- Large gear of the first reduction in a research car that is used in classrooms, so it should run quietly and without oil.
- Mates with a hardened steel pinion: module 0.8, 13 teeth, 20 degrees, profile shift +0.3. The centres are 26.8 mm apart.
- Sits on a spigot of 12.98 mm against a 28 mm flange, which has three M3 threads on a 10.5 mm radius. From the flange's face, the pinion's teeth run from -1 to 9 mm.
- A cover leaves 23.5 mm of radius and 11.5 mm of width.
- The motor gives up to 0.32 Nm in both directions, at 5,500 rpm.
- 100 a year; it is a wearing part and gets changed.

Centre distance and module leave one tooth count: 2 x 26.8 / 0.8 - 13 = 54. The pinion's shift of +0.3 needs -0.3 here, or the centres would have to move apart.

The motor's peak puts 0.32 / 0.0052 = 61 N on a tooth. With a face 8 mm wide and a form factor of about 0.4, the root sees 61 / (8 x 0.8 x 0.4) = 24 MPa. Acetal carries that as a short peak, and half of it at rated torque. It also runs dry and quietly against steel. A steel gear would be stronger than needed, and louder.

At 100 a year I turn blanks and hob the teeth; a mould wouldn't pay. The face is 1 mm narrower than the pinion at each side, so small errors in place cost no contact. The 13 mm bore centres the gear, and three 3.4 mm holes take the screws that drive it.

The part in CadQuery (millimetres):

```python
"""Spur gear."""

import math
import cadquery as cq

CLEAR = {2.5: 2.9, 3: 3.4, 4: 4.5}  # ISO 273 medium
SPUR_M = 0.8
SPUR_TEETH = 54
SPUR_SHIFT = 0.3
SPUR_BACKLASH = 0.08
SPUR_W = 8
SPUR_SCREWS = 3
SPUR_SCREW_R = 10.5
DRIVE_CUP_D = 13


def polar(length, degrees):
    return length * math.cos(math.radians(degrees)), length * math.sin(math.radians(degrees))


def involute(angle):
    return math.tan(angle) - angle


def spur_teeth(teeth, shift, phase=0):
    """The outline of an involute gear with a tooth at the angle phase."""
    pressure, pitch = math.radians(20), SPUR_M * teeth / 2
    base, root, tip = pitch * math.cos(pressure), pitch + SPUR_M * (shift - 1.25), pitch + SPUR_M * (shift + 1)
    thick = SPUR_M * (math.pi / 2 + 2 * shift * math.tan(pressure)) - SPUR_BACKLASH
    start = max(base, root)
    flank = [(r, math.degrees(thick / (2 * pitch) + involute(pressure) - involute(math.acos(base / r)))) for r in (start, (start + tip) / 2, tip)]
    step = 360 / teeth
    foot = flank[0][1]
    outline = cq.Workplane("XY").moveTo(*polar(root, phase - foot))
    for k in range(teeth):
        a = phase + k * step
        rise = [polar(r, a - w) for r, w in flank]
        fall = [polar(r, a + w) for r, w in reversed(flank)]
        if root < base:
            outline = outline.lineTo(*rise[0])
        outline = (
            outline.threePointArc(rise[1], rise[2])
            .threePointArc(polar(tip, a), fall[0])
            .threePointArc(fall[1], fall[2])
        )
        if root < base:
            outline = outline.lineTo(*polar(root, a + foot))
        outline = outline.threePointArc(polar(root, a + step / 2), polar(root, a + step - foot))
    return outline.close()


def spur_screw_spots():
    return [polar(SPUR_SCREW_R, (k + 0.5) * 360 / SPUR_SCREWS) for k in range(SPUR_SCREWS)]


gear = (
    spur_teeth(SPUR_TEETH, -SPUR_SHIFT)
    .extrude(SPUR_W)
    .faces(">Z")
    .workplane(origin=(0, 0, 0))
    .hole(DRIVE_CUP_D)
    .pushPoints(spur_screw_spots())
    .hole(CLEAR[3])
)

result = gear
```
